A 400 W servo motor with a 60 mm square flange has to stand, shaft down, on two fixed rails in a robot's shoulder, and must slide to tighten its belt. From the driven pulley's axis, the motor's axis lies at x −56.2, and it has a 50 mm pilot, 3 mm high, and four M4 screws on a 70 mm circle that come down through its flange; the rails are 12 mm wide with their middles at y ±39, have M4 threads at x −32 and −20, and each carries an M3 jack screw that pushes away from the driven pulley, 3 mm above the rail's top. The belt pulls with about 100 N, the closed housing has no fan, so the motor's heat must leave through this part, and the yearly need is 300. Plate, motor and rails go up into the housing together through a round 160 mm hole, whose centre then lies at x −14.

Heat decides the material. The motor cools mainly through its flange, so the plate is 6 mm 6061-T6 and stays bare where it meets motor and rails.

It is flat, so it is laser cut and then tapped in a jig.

- The pilot hole is 50.3 mm. The four M4 threads go through the full 6 mm, one and a half diameters, so no nuts are needed under the plate.
- Four slots over the rail screws let it slide 1.5 mm each way along the belt.
- Two ears reach to x −12 over the rails. The jack screws push on their ends, at half the plate's thickness, so it moves without tipping or turning.
- Between the ears the edge is cut back to x −25, which still leaves 6 mm beside the pilot hole.
- The plate spans 92 mm and covers the whole width of both rails, for heat as well as support.
- The two corners farthest from the driven pulley are cut off, so that the plate passes the 160 mm hole with 1 mm to spare.

The model, in FreeCAD:

```python
"""Waist motor plate."""

import math

import FreeCAD as App
import Part
from FreeCAD import Vector

MOTOR_PILOT = 50
MOTOR_BOLTS = 70
MOTOR_SCREWS = 4
BELT_1 = (60, 40, 88)  # HTD 3M belts
BELT_PITCH = 3
RAIL_Y = 39
RAIL_T = 12
RAIL_SCREWS = (-32, -20)
HEAT_PLATE_T = 6
CLEAR = {4: 4.5}


def ring(d, count, start=0, centre=(0, 0)):
    """Points on a bolt circle."""
    angles = [math.radians(start + 360 * k / count) for k in range(count)]
    return [(centre[0] + d / 2 * math.cos(a), centre[1] + d / 2 * math.sin(a)) for a in angles]


def rounded(points):
    """The face inside an anticlockwise polygon (x, y, corner radius)."""
    corners = []
    for before, (x, y, r), after in zip(points[-1:] + points[:-1], points, points[1:] + points[:1]):
        here = Vector(x, y, 0)
        a = (here - Vector(before[0], before[1], 0)).normalize()
        b = (Vector(after[0], after[1], 0) - here).normalize()
        half_turn = a.getAngle(b) / 2
        setback = r * math.tan(half_turn)
        inward = (b - a).normalize()
        middle = here + inward * (r / math.cos(half_turn) - r)
        corners.append((here - a * setback, middle, here + b * setback))
    edges = []
    for corner, following in zip(corners, corners[1:] + corners[:1]):
        edges.append(Part.Arc(*corner).toShape())
        edges.append(Part.LineSegment(corner[2], following[0]).toShape())
    return Part.Face(Part.Wire(edges))


def pitch_r(teeth):
    return teeth * BELT_PITCH / (2 * math.pi)


def centres(driven, driver, teeth):
    """The distance at which the belt of a stage is taut."""
    free = (teeth - (driven + driver) / 2) * BELT_PITCH
    return (free + math.sqrt(free ** 2 - 8 * (pitch_r(driven) - pitch_r(driver)) ** 2)) / 4


WAIST_MOTOR_X = -centres(*BELT_1)
WAIST_SLIDE_END = RAIL_SCREWS[1] + 8


def slots(spots):
    """Slots along X, in which a motor plate slides to tension its belt."""
    r = CLEAR[4] / 2
    solids = []
    for x, y in spots:
        left, right = x - 1.5, x + 1.5
        outline = Part.Wire([
            Part.LineSegment(Vector(left, y - r, 0), Vector(right, y - r, 0)).toShape(),
            Part.Arc(Vector(right, y - r, 0), Vector(right + r, y, 0), Vector(right, y + r, 0)).toShape(),
            Part.LineSegment(Vector(right, y + r, 0), Vector(left, y + r, 0)).toShape(),
            Part.Arc(Vector(left, y + r, 0), Vector(left - r, y, 0), Vector(left, y - r, 0)).toShape(),
        ])
        solids.append(Part.Face(outline).extrude(Vector(0, 0, HEAT_PLATE_T)))
    return solids


def waist_motor_plate_blank():
    side = RAIL_Y + RAIL_T / 2 + 1
    half = [(-25, 28, 3), (WAIST_SLIDE_END, 31, 2), (WAIST_SLIDE_END, side, 2), (-62, side, 8), (-88, 30, 6)]
    outline = rounded(half + [(x, -y, r) for x, y, r in half[::-1]])
    blank = outline.extrude(Vector(0, 0, HEAT_PLATE_T))
    pilot = Part.makeCylinder((MOTOR_PILOT + 0.3) / 2, HEAT_PLATE_T, Vector(WAIST_MOTOR_X, 0, 0))
    return blank.cut([pilot] + slots([(x, y) for x in RAIL_SCREWS for y in (-RAIL_Y, RAIL_Y)]))


motor_screws = [
    Part.makeCylinder(4 / 2, HEAT_PLATE_T, Vector(x, y, 0))
    for x, y in ring(MOTOR_BOLTS, MOTOR_SCREWS, 45, (WAIST_MOTOR_X, 0))
]
plate = waist_motor_plate_blank().cut(motor_screws)

result = plate
Part.show(result)
```
